A flat steel brace link is pinned to the side of a 20 mm painted tube by a 6 mm rivet that passes through both. The link's near face must stay 6.2 mm from the nearest point of the tube, so that it runs clear in the middle of a narrow gap, and it must still turn as the stand folds. The link pulls across the rivet with 340 N in normal use, and with up to 745 N at worst. The place is damp, and 120,000 pieces a year are needed to keep this distance.

A short sleeve on the rivet keeps the distance. One end is flat for the link to turn on. The other has a saddle of 10 mm radius that sits on the tube, so the sleeve can't tip or cut the paint as a flat end would on a line contact.

From the flat to the bottom of the saddle is 6.2 mm. The sides rise 1.5 mm more, which hugs about 10 mm of the tube's width. The sleeve is 14 mm across, with a 6.3 mm hole for the rivet.

PP doesn't rust, and slides on steel without grease. The piece is small and moulds quickly in several cavities. It is parted at the flat face, with 1 degree of draft outside and slightly less in the hole, and needs no coring.

The model, in CadQuery:

```python
"""Stand-off."""

import cadquery as cq

TUBE_D = 20
LEG_GAP = 18
RIVET_D, PLAY = 6, 0.3
SPACER_D = 44
STANDOFF_D = 14
LINK_T = 2
NYLON_T = 1.6
STANDOFF_H = (LEG_GAP - 2 * LINK_T - NYLON_T) / 2


def saddle(height, grow=0.0):
    """The room for a tube that lies along Y at this height, open upward."""
    r = TUBE_D / 2 + grow
    return (
        cq.Workplane("XZ")
        .center(0, height - grow + r)
        .circle(r)
        .extrude(SPACER_D, both=True)
    )


rivet_hole = (
    cq.Workplane("XY")
    .circle((RIVET_D + PLAY) / 2)
    .extrude(STANDOFF_H + 1.5, taper=-0.75)
)

standoff = (
    cq.Workplane("XY")
    .circle(STANDOFF_D / 2)
    .extrude(STANDOFF_H + 1.5, taper=1)
    .cut(saddle(STANDOFF_H))
    .cut(rivet_hole)
)

result = standoff
```
